Grip for a small indoor robot that turns by scrubbing its wheels sideways: that is this part's job, on each of four aluminium wheels.

- Rim: 89 mm across, 13 mm wide, with a groove 6 mm wide and 1 mm deep round its middle.
- Fitted tread: 94 to 97 mm across, since speed and ground clearance depend on it.
- A screwdriver blade passes beside the wheel, 7.75 mm inboard of the rim's middle, and must not touch.
- Each wheel carries 17 N. Grip on hard, dry floors is 0.8 to 1.2.
- It must not walk off the rim under a 35 N sideways knock at the floor, nor slip round it at 2.5 N m.
- 2,000 a year.

Natural rubber of 65 Shore A is compression moulded as a smooth solid band, 13 mm wide, so the screwdriver keeps 1.25 mm of clearance.

The bore is moulded at 88 mm, 1 mm under the rim, so the band goes on stretched by about 1 %. It is then bonded. At 2.5 N m the tread pulls with 53 N, which is 56 N at the rim: only 0.029 MPa over the 1,960 mm² beside the groove, where the band seats. The tread is moulded at 95 mm and grows to about 95.9 mm when fitted.

Against side loads, a rib 5.6 mm wide and 0.8 mm high sits in the rim's groove. It has 0.2 mm of play on each side and below, so the band seats on the rim and not on the rib. The tread's edges are rounded by 1.8 mm. The section is symmetrical, so a two-plate mould parted at its middle releases both the rib and the rounded edges without an undercut.

The model, in build123d:

```python
"""Tyre. A smooth solid band, stretched over the rim and bonded to it."""

from build123d import *

TYRE_D = 95
WHEEL_W = 13
RIM_D = 89
GROOVE_W, GROOVE_DEPTH = 6, 1  # keeps the tyre from walking off
TYRE_EDGE_R = 1.8
TYRE_GRIP, RIB_PLAY = 1, 0.2  # the tyre is moulded this much smaller than its seat, twice what the mould strays

seat = (RIM_D - TYRE_GRIP) / 2  # drawn as moulded: stretched on, its tread is 0.9 larger across
with BuildPart() as tyre:
    with BuildSketch(Plane.XZ) as section:
        with Locations((seat, 0)):
            Rectangle(TYRE_D / 2 - seat, WHEEL_W, align=(Align.MIN, Align.CENTER))
        fillet(section.vertices().group_by(Axis.X)[-1], TYRE_EDGE_R)
        with Locations((seat, 0)):
            Rectangle(2 * (GROOVE_DEPTH - RIB_PLAY), GROOVE_W - 2 * RIB_PLAY)  # rib in the wheel's groove
        fillet(section.vertices().group_by(Axis.X)[0], GROOVE_DEPTH / 2)
    revolve(axis=Axis.Z)

result = tyre.part
```
